- Closes the back of a pipette's head, holds board and cell, and joins the head to the grip.
- Datum: pipette axis at the head's lower end. The bezel's rim lies in the axis plane, 38.6 mm wide and 69.5 mm high, rebated 1.1 mm deep inside. Its neck runs on in front of that plane to 10.5 mm below the datum, where its edge slants down 1 in 6 toward the front.
- The board's back is 1.2 mm in front of that plane. Bezel bosses meet it at (±9.5, 5.5) and (0, 35.1) mm.
- Cell: 25 x 37 x 6 mm, on foam squeezed to 1.4 mm, changed from behind through a 26.6 x 50 x 1.6 mm door with a lower tongue and one upper screw.
- On the split: 2.4 mm contacts at ±14.8 mm, at the bottom; a socket 6.4 mm wide, 5.3 mm deep, at the top.
- The grip's bore, 11.8 mm in radius, is free from 23.5 mm below the datum; its screw hole is at 16 mm below. A 6 mm motor tail and four leads come up inside.
- Keys press with up to 6 N, 39 mm up.
- Wiped with 70% ethanol. 3,000 a year.

Depth comes from the stack behind the split: 1.6 mm door, 6 mm cell, 1.4 mm foam, and 4.5 mm for the bay's floor and the room behind the board. That makes 13.5 mm. The shell is moulded in PC-ABS with 1.6 mm walls, and about 1.4 mm round the bay.

A spigot, 23.5 mm long, plugs into the grip with 0.1 mm of play. A key press tips the head about the grip's rear rim with 6 x 39 = 234 N mm. The screw, 16 mm below, takes about 15 N of pull, so one is enough. An 18.8 mm channel through it passes the motor's tail and leads.

Three bosses support the board. Their screw heads seat 1.8 mm behind the split, so 9.5 mm screws reach 5.3 mm into the bezel. The middle screw lies in the bay's floor, hidden by the cell.

A lip 0.75 mm thick and 1 mm high enters the bezel's rebate and lines up the rims. The bay's lower wall has an opening for the cell's plug and the door's tongue.

CAD program (build123d, mm):

```python
"""Rear housing.
x runs across, y up the pipette's axis from the nozzle ends, and z to the front from the split.
The datum, the head's lower end, is at y = HEAD_Y = 212.5."""

from math import acos, cos, radians, sin, tan
from build123d import *

WALL = 1.6
DRAFT = 1
LEAST_DRAFT = 0.6
PLAY = 0.1
PILOT = 1.75
CLEAR = 2.5
WELL = 4.7
BOSS = 4.8
GRIP_Y, HEAD_Y = 130.5, 212.5
EGG = [(GRIP_Y, 11.8, 7.8, 22.8), (HEAD_Y, 14, 8.8, 24.3)]
GRIP_SCREW_Y = 196.5
SPIGOT_Y = 189
CHANNEL = 9.4
SEAM_Y = 202
HEAD_HALF = 19.3
HEAD_CORNER = 279.5
HEAD_TOP = 282
BACK = 13.5
BACK_EDGE = 4
LAP = 1  # the back's lip inside the bezel's rim
KEY_ROWS = (251.6, 243.6)
MAT_Y = sum(KEY_ROWS) / 2
BOARD_Z = 1.2
HEAD_SCREWS, HEAD_SEAT = [(-9.5, 218), (9.5, 218), (0, MAT_Y)], -1.8
CONTACT_X = 14.8
CONTACT = 2 * BOARD_Z
BAY_Y = 223
BAY_TOP = 265
BAY_HALF = 13.5
BAY_FLOOR = -4.5
CELL_Y = 227
DOOR_Y, DOOR_TOP, DOOR_SLIDE, DOOR_SCREW_Y, TONGUE = 221.5, 271.5, 1.5, 267.3, 4
CUT, KEEP, UP = Mode.SUBTRACT, Mode.INTERSECT, (Align.CENTER, Align.CENTER, Align.MIN)


def across(y, x=0, z=0):
    """The plane square to the pipette's axis at y."""
    return Plane((x, y, z), x_dir=(-1, 0, 0), z_dir=(0, 1, 0))


def pad(x0, x1, y0, y1, z0, z1, mode=Mode.ADD, draft=DRAFT):
    """Feature: a rectangular pad or pocket that narrows from z0 to z1."""
    root = Plane(((x0 + x1) / 2, (y0 + y1) / 2, z0), x_dir=(1, 0, 0), z_dir=(0, 0, z1 - z0))
    extrude(Face.make_rect(abs(x1 - x0), abs(y1 - y0), root), abs(z1 - z0), taper=draft, mode=mode)


def posts(places, d, z0, z1, mode=Mode.ADD, draft=DRAFT):
    """Feature: round bosses or holes that narrow from z0 to z1."""
    high = abs(z1 - z0)
    with Locations(*[Location((x, y, z0), (0 if z1 > z0 else 180, 0, 0)) for x, y in places]):
        if draft:
            Cone(d / 2, d / 2 - high * tan(radians(draft)), high, align=UP, mode=mode)
        else:
            Cylinder(d / 2, high, align=UP, mode=mode)


def holes(places, d, z0, z1):
    posts(places, d, z0, z1, CUT, 0)


def sideways(*corners):
    """A prism right across x, from (y, z) corners."""
    with BuildPart() as prism:
        with BuildSketch(Plane.YZ):
            Polygon(*corners, align=None)
        extrude(amount=100, both=True)
    return prism.part


def egg_sizes(y):
    return [a + (b - a) * (y - GRIP_Y) / (HEAD_Y - GRIP_Y) for a, b in zip(*EGG)][1:]


def egg(y, inset=0):
    """The grip's section at y."""
    rear, front, high = egg_sizes(y)
    centre = high - front
    lean = acos((rear - front) / centre)
    (x0, z0), (x1, z1) = [((r - inset) * sin(lean), c + (r - inset) * cos(lean)) for r, c in ((rear, 0), (front, centre))]
    with BuildSketch() as section:
        with BuildLine():
            ThreePointArc((-x0, z0), (0, inset - rear), (x0, z0))
            Line((x0, z0), (x1, z1))
            ThreePointArc((x1, z1), (0, high - inset), (-x1, z1))
            Line((-x1, z1), (-x0, z0))
        make_face()
    return section.sketch


def egg_body(y0, y1, inset=0):
    """The grip's form between two heights."""
    with BuildPart() as body:
        for y in (y0, y1):
            with BuildSketch(across(y)):
                add(egg(y, inset))
        loft(ruled=True)
    return body.part


def head_plan(inset):
    half = HEAD_HALF - inset
    with BuildSketch() as plan:
        with BuildLine():
            Polyline((-half, HEAD_CORNER - inset), (-half, HEAD_Y + inset), (half, HEAD_Y + inset), (half, HEAD_CORNER - inset))
            ThreePointArc((half, HEAD_CORNER - inset), (0, HEAD_TOP - inset), (-half, HEAD_CORNER - inset))
        make_face()
        fillet(plan.vertices(), BACK_EDGE + 0.5 - inset)
    return plan.sketch


def head_body(high, edge, inset):
    """One half of the head's outer form, less inset all round."""
    with BuildPart() as body:
        extrude(head_plan(inset), high - inset, taper=DRAFT)
        fillet(body.faces().sort_by(Axis.Z)[-1].edges(), edge - inset)
    return body.part


def lap(play=0):
    """The lip along the inner half of the head's rim; with play, its rebate"""
    with BuildPart() as lip:
        with BuildSketch():
            add(head_plan((WALL + PLAY) / 2 - play))
            add(head_plan(WALL + play), mode=CUT)
            with Locations((0, HEAD_Y)):  # it ends beside the contacts
                Rectangle(2 * (CONTACT_X + WALL - play), 10, mode=CUT)
        extrude(amount=LAP + play)
    return lip.part


def head_ports(mode=CUT, reach=1):
    """Feature: openings at the parting for the two charging contacts and the socket."""
    with Locations(*[across(HEAD_Y - reach, s * CONTACT_X) for s in (-1, 1)]):
        Cylinder(CONTACT / 2, reach + 3, align=UP, mode=mode)
    for z in (BOARD_Z + 0.2, BOARD_Z - 6.8):
        pad(-3.7, 3.7, HEAD_TOP - 3, HEAD_TOP + reach, 0, z, mode, 3)


def rear_body(inset):
    """The head's back with its battery bay; with an inset, its room."""
    wall = 0.9 * inset
    with BuildPart() as body:
        add(head_body(BACK, BACK_EDGE, inset), rotation=(0, 180, 0))
        pad(-BAY_HALF - wall, BAY_HALF + wall, DOOR_Y - PLAY - wall, DOOR_TOP + DOOR_SLIDE + 0.3 + wall, -BACK, WALL - BACK + wall, CUT, 3)
        pad(-BAY_HALF - wall, BAY_HALF + wall, BAY_Y - wall, BAY_TOP + wall, -BACK, BAY_FLOOR + wall, CUT, 3)
    return body.part


def spigot_channel(reach=1):
    """The channel in the spigot that passes the actuator's tail and its leads."""
    with BuildPart() as channel:
        with BuildSketch(across(SPIGOT_Y - reach)):
            Circle(CHANNEL)
            Polygon((-CHANNEL, 0), (CHANNEL, 0), (CHANNEL + 0.5, 10), (-CHANNEL - 0.5, 10), align=None)
        extrude(amount=HEAD_Y + WALL + 2.5 + reach - SPIGOT_Y)
    return channel.part


with BuildPart() as spigot:  # plugs into the grip
    add(egg_body(SPIGOT_Y - 1, HEAD_Y + 3, WALL + PLAY))
    add(sideways((SPIGOT_Y + 0.3, -15), (SPIGOT_Y, 0), (SPIGOT_Y + 0.3, 4.5), (SEAM_Y - 2, 4.5), (SEAM_Y - 1, 0), (HEAD_Y + 1, 0), (HEAD_Y + 1.2, -9), (HEAD_Y + 4, -13)), mode=KEEP)
with BuildPart() as room:
    add(rear_body(WALL))
    add(spigot_channel())
    for x, _ in HEAD_SCREWS[:2]:  # the lower screws' wells join the end wall and the bay
        pad(x - 3.5, x + 3.5, HEAD_Y + 0.5, BAY_Y, -BACK, -0.4, CUT)
with BuildPart() as rear:
    add(rear_body(0))
    add(spigot.part)
    add(room.part, mode=CUT)
    add(lap())
    posts([(0, GRIP_SCREW_Y)], BOSS, -10, -3.5)
    holes([(0, GRIP_SCREW_Y)], PILOT, -BACK, 0)
    posts(HEAD_SCREWS[2:], WELL + 2.6, BAY_FLOOR, -0.4)
    posts(HEAD_SCREWS, BOSS + 0.4, -0.4, BOARD_Z)
    posts(HEAD_SCREWS, WELL, -BACK, HEAD_SEAT, CUT, LEAST_DRAFT)
    holes(HEAD_SCREWS, CLEAR, HEAD_SEAT, BOARD_Z)
    for s in (-1, 1):  # end stops for the cell
        pad(s * 9, s * 10.4, BAY_Y - 0.5, CELL_Y - 0.3, BAY_FLOOR, -10)
    posts([(0, DOOR_SCREW_Y)], BOSS, WALL - BACK, -3.8)
    holes([(0, DOOR_SCREW_Y)], PILOT, -BACK, 0)
    pad(-TONGUE - 1, TONGUE + 1, DOOR_Y - 3, CELL_Y, 0, WALL - BACK - 2 * PLAY, CUT, 3)  # passes the cell's plug and the door's tongue
    head_ports()

result = rear.part
```
